Please close the rear of a welding head that holds three water-cooled transformers. Their 500 V plugs must be out of reach of fingers, yet warm air has to escape.

Heights are from the shelf on which the transformers stand, and widths from the head's middle. Four upright walls, 20 mm thick, end flush at the back, centred at ±190 and ±570 mm. Each has M6 threads in its rear edge at 50 and 369 mm. A plate closes the top at 452 mm. The transformers are 200 mm wide and 290 mm high, centred at -380, 0 and 380 mm.

The head moves and is jolted by the guns. The cover comes off for service, and one person should manage it. Production is 12 a year.

Eight screws on four walls hold this cover every 380 mm, so a flat sheet is stiff enough without folds. I take 2 mm DC01, cut to 1,160 x 450 mm. It weighs about 8 kg, which one person can lift off. It ends 2 mm below the top plate.

Warm air gathers above the transformers, so the vents are high up: six slots for each one, between 266 and 394 mm. They are 240 mm long, which keeps them 60 mm away from the walls. Their 8 mm width stops a finger.

The screw holes are 7 mm for M6, which allows for the spread of four separate walls. Everything is laser-cut in one pass and painted. The outline and the slots are chamfered by 0.4 mm, since the sheet is handled at each service.

CAD program (FreeCAD, mm):

```python
"""Back cover."""

import FreeCAD as App
import Part
from FreeCAD import Vector

Y = Vector(0, 1, 0)


def row(count, pitch, middle=0):
    return [middle + (k - (count - 1) / 2) * pitch for k in range(count)]


def grid(xs, ys, zs=0):
    """Every point of the given coordinates; each is a number or a list."""
    xs, ys, zs = (v if isinstance(v, (list, tuple)) else [v] for v in (xs, ys, zs))
    return [Vector(x, y, z) for x in xs for y in ys for z in zs]


def shifted(points, x=0, y=0, z=0):
    return [p + Vector(x, y, z) for p in points]


EDGE_BREAK = 0.4  # on the cut edges that a hand meets
SKIM = 0.5
BLOCK_H = 48
COLUMN_W = 250
BEAM = Vector(0, COLUMN_W / 2, 1780)
RAIL_PAD = (70, 20 - SKIM)
HEAD_W = 1160
CARRIAGE_T = 25 - SKIM
CARRIAGE_Z = BEAM.z - RAIL_PAD[1] - BLOCK_H - CARRIAGE_T
BAR_Z = (1196, 1236)
CHEEK_X = row(4, 380)
PANEL_SCREWS = grid(CHEEK_X, 0, (1286, 1605))
BACK_COVER_T = 2
GUN_PITCH = 95
TRANSFORMER_X = row(3, 4 * GUN_PITCH)


def holes(points, d, depth, way):
    """Plain holes from the points along way."""
    return [Part.makeCylinder(d / 2, depth, p, way) for p in points]


def slots(points, size, depth):
    """Slots lying along x, cut from the points towards -y."""
    length, width = size
    r = width / 2
    a = length / 2 - r
    tools = []
    for p in points:
        outline = Part.Wire([
            Part.LineSegment(p + Vector(-a, 0, -r), p + Vector(a, 0, -r)).toShape(),
            Part.Arc(p + Vector(a, 0, -r), p + Vector(a + r, 0, 0), p + Vector(a, 0, r)).toShape(),
            Part.LineSegment(p + Vector(a, 0, r), p + Vector(-a, 0, r)).toShape(),
            Part.Arc(p + Vector(-a, 0, r), p + Vector(-a - r, 0, 0), p + Vector(-a, 0, -r)).toShape(),
        ])
        tools.append(Part.Face(outline).extrude(Vector(0, -depth, 0)))
    return tools


height = CARRIAGE_Z - BAR_Z[1] - 2
cover = Part.makeBox(HEAD_W, BACK_COVER_T, height, Vector(-HEAD_W / 2, -BACK_COVER_T, 0))
corners = [e for e in cover.Edges if abs(e.CenterOfMass.y + BACK_COVER_T / 2) < 0.01
           and abs(e.Length - BACK_COVER_T) < 0.01]
cover = cover.makeFillet(3, corners)

cover = cover.cut(slots(grid(TRANSFORMER_X, 0, row(6, 24, 330)), (240, 8), BACK_COVER_T))  # vents

# the rims of the plate and the vents, on both faces
rims = [e for e in cover.Edges if abs(e.CenterOfMass.y + BACK_COVER_T / 2) > BACK_COVER_T / 4]
cover = cover.makeChamfer(EDGE_BREAK, rims)

cover = cover.cut(holes(shifted(PANEL_SCREWS, z=-BAR_Z[1]), 7, BACK_COVER_T, -Y))

result = cover
Part.show(result)
```
